Design the mount for a small gear motor that stands upright on a swivel joint's housing.

Datum: the motor's axis; z = 0 on the housing's inner shoulder.

- Housing: bore 26 mm, 6 mm deep above a shoulder that is open inside 24 mm. Its wall there is 1.5 mm thick.
- A cover tube, 32 mm outside, slides over that wall. Housing, tube and mount are to share their fasteners: two radial M2 countersunk screws, 6 long, at 0° and 90°, z 3.
- Gearhead: 22 mm across, boss 12 mm across and 5.5 high, four M2 threads on an 18 mm circle at 45° and every 90°, 5 mm deep.
- A clamp collar, 18 mm across, turns 1 mm below z 0.
- A flat lead, 2 mm wide, passes at 270°, 11.5 mm from the axis. A 3.2 mm tongue from below needs holding there.
- Torque: 1 N m.
- Volume: 120 a year.

With 1 mm of air over the turning collar, no screw head may stand out below. That settles countersunk M2 x 10 screws from underneath, flush, reaching 4 mm into the gearhead.

The plate is a turned 6061 disc, 25.96 mm across and 6 mm thick. It fills the housing's bore and takes the gearhead's whole boss in its 12 mm hole, so both fits are cut about one axis. The thickness also gives the two radial M2 threads 2 mm of metal above and below.

Those two screws pass through tube and housing wall into the plate, so one pair holds all three. At the plate's edge the torque is 1 / 0.013 = 77 N, about 38 N of shear on each screw. They stand at 0° and 90°, midway between the gearhead's screws.

A notch at the rim, 3.6 mm wide and 4 deep, is milled right through. It passes the flat lead and holds the tongue from below with 0.2 mm on each side.

The model, in CadQuery:

```python
"""Gearhead plate."""

import cadquery as cq

FIT = 0.04  # what a spigot is under its bore
LEAD_IN = 0.5
SWIVEL_D = 32
GEAR_PLATE_D, GEAR_PLATE_T, LEAD_NOTCH = 26, 6, (3.6, 4)
GEARHEAD_BOSS = 12
GEARHEAD_PCD = 18

# M2 screws
SCREW_D = 2
PITCH, CORE, CLEAR = 0.4, 1.6, 2.4
SWIVEL_TUBE_SCREW_LENGTH = 6

# Half of a turned piece, from (radius, height) points.
GEAR_PLATE_PROFILE = [
    (GEARHEAD_BOSS / 2, 0),
    ((GEAR_PLATE_D - FIT) / 2 - LEAD_IN, 0),
    ((GEAR_PLATE_D - FIT) / 2, LEAD_IN),
    ((GEAR_PLATE_D - FIT) / 2, GEAR_PLATE_T),
    (GEARHEAD_BOSS / 2 + 0.3, GEAR_PLATE_T),
    (GEARHEAD_BOSS / 2, GEAR_PLATE_T - 0.3),
]

plate = cq.Workplane("XZ").polyline(GEAR_PLATE_PROFILE).close().revolve(360, (0, 0, 0), (0, 1, 0))

# way for the flat lead, and hold for the tongue
notch = (
    cq.Workplane("XY")
    .box(LEAD_NOTCH[0], LEAD_NOTCH[1], GEAR_PLATE_T, centered=(True, False, False))
    .translate((0, -GEAR_PLATE_D / 2, 0))
)
plate = plate.cut(notch)

# clear holes for the gearhead screws, sunk from below
plate = (
    plate.faces("<Z")
    .workplane(origin=(0, 0, 0))
    .polarArray(GEARHEAD_PCD / 2, 45, 360, 4)
    .cskHole(CLEAR, 2 * 1.12 * SCREW_D, 90)
)

# Blind, with the tap drill's run-out
rim = cq.Workplane("YZ", origin=(SWIVEL_D / 2, 0, GEAR_PLATE_T / 2))
thread = rim.circle(SCREW_D / 2).extrude(-(SWIVEL_TUBE_SCREW_LENGTH + 2 * PITCH))
core = rim.circle(CORE / 2).extrude(-(SWIVEL_TUBE_SCREW_LENGTH + 4 * PITCH))
tap_hole = thread.union(core)
plate = plate.cut(tap_hole).cut(tap_hole.rotate((0, 0, 0), (0, 0, 1), 90))

result = plate
```
